The ends of a laser cutter's drive belts are pressed, back first, against flat aluminium plates, and each end needs a clamp that holds 200 N without slipping. The belt is toothed, 9 mm wide with a 3 mm pitch; it is 2.4 mm thick over its teeth and 1.2 mm between them. From the belt's centre line, two M3 screws come through the plate 9 mm to each side and stand out 6 mm; along the belt, the next clamp's centre is 20 mm away. The clamps ride on fast slides, so they should be light, and belts are changed on site; 1,800 a year.

Friction alone would need a hard squeeze, so the clamp grips the belt's teeth. It is a 6061 plate, 18 x 26 x 6 mm, milled from flat bar. The 18 mm length leaves 2 mm to the next clamp.

A channel 10 mm wide and 1.7 mm deep takes the belt. Across its floor, notches 1.6 mm wide at 3 mm pitch go down to 2.15 mm. The ribs between them stand 0.45 mm deep among the teeth, and the notch floors squeeze the 2.4 mm belt by 0.25 mm, which takes out the play. Five notches are whole, so 200 N puts about 40 N on each tooth.

The two M3 threads lie in the clamp itself. Its 6 mm thickness uses the full length of the screws, and a fitter needs no loose nuts behind the belt.

CAD program (CadQuery, mm):

```python
"""Belt clamp."""

import cadquery as cq

BELT_PITCH, BELT_W, BELT_BACK, BELT_LAND, BELT_TOOTH = 3, 9, 0.8, 0.4, 1.2
BELT_T = BELT_BACK + BELT_LAND + BELT_TOOTH
CLAMP_L = 18
CLAMP_W = 26
CLAMP_T = 6
CLAMP_HOLES = 18
CLAMP_GAP, CLAMP_FLOOR, CLAMP_NOTCH, CLAMP_TEETH = BELT_T - 0.7, BELT_T - 0.25, 1.6, 7  # ribs stand between the belt's teeth, whose tips are squeezed

clamp = (
    cq.Workplane("XY")
    .rect(CLAMP_L, CLAMP_W)
    .extrude(-CLAMP_T)
    .faces(">Z")
    .workplane()
    .rect(CLAMP_L, BELT_W + 1)
    .cutBlind(-CLAMP_GAP)
    .rarray(BELT_PITCH, 1, CLAMP_TEETH, 1)
    .slot2D(BELT_W + CLAMP_NOTCH, CLAMP_NOTCH, 90)
    .cutBlind(-CLAMP_FLOOR)
    .pushPoints([(0, -CLAMP_HOLES / 2), (0, CLAMP_HOLES / 2)])
    .hole(3)
)

result = clamp
```
